- Fills the fitting gap beside the wheel axles and skid pins of a tracked carrier.
- Every axle pack goes in with 2 mm to spare between two steel walls. One shim at each end takes up half of that.
- An M12 bolt passes through wall and shim into the axle. It is already started when the shim goes in, from below.
- The axle ends bear on the shim with round faces 19, 24 or 29 mm in diameter.
- The walls are folded or welded, and coated, so the gap varies by some tenths.
- The bolt clamps it hard; it doesn't move.
- Mud, water and fertiliser.
- 640 a year.

Because the bolt is already in place, a closed washer can't be used. The shim is a fork: a 12.5 mm slot, open at the top, slides up over the M12 thread until its round end meets the bolt.

The plate is 26 wide and 30 high. It reaches 12 mm above the bolt's axis and 18 mm below, so apart from the slot it backs the 19 and 24 mm faces fully, and most of the 29 mm one. The 11.75 mm under the slot is left to push on. Corners are rounded to 3 mm for the fingers.

It is 1 mm thick, half the spare room. Sheets of 0.5 and 1.5 mm, cut to the same outline, make up for folds and paint.

Stainless 304 needs no coating, which would alter the thickness, and it won't rust fast between the faces. Laser cutting takes the whole shape from sheet in one step.

CAD program (CadQuery, mm):

```python
"""Axle shim."""

import cadquery as cq

SHIM_T, SHIM_W, SHIM_H, AXLE_HOLE = 1, 26, 30, 12.5  # shims fill the room that lets a wheel in; ones of 0.5 and 1.5 make up for fold and coat
AXLE_THREAD = 12


def make_axle_shim():
    """Slid up over a bolt that has been started."""
    slot = (
        cq.Workplane("XZ")
        .center(0, SHIM_H / 2)
        .slot2D(SHIM_H + AXLE_HOLE, AXLE_HOLE, 90)
        .extrude(SHIM_T, both=True)
    )
    return (
        cq.Workplane("XY")
        .box(SHIM_W, SHIM_T, SHIM_H)
        .edges("|Y")
        .fillet(3)
        .translate((0, 0, AXLE_THREAD - SHIM_H / 2))
        .cut(slot)
    )


result = make_axle_shim()
```
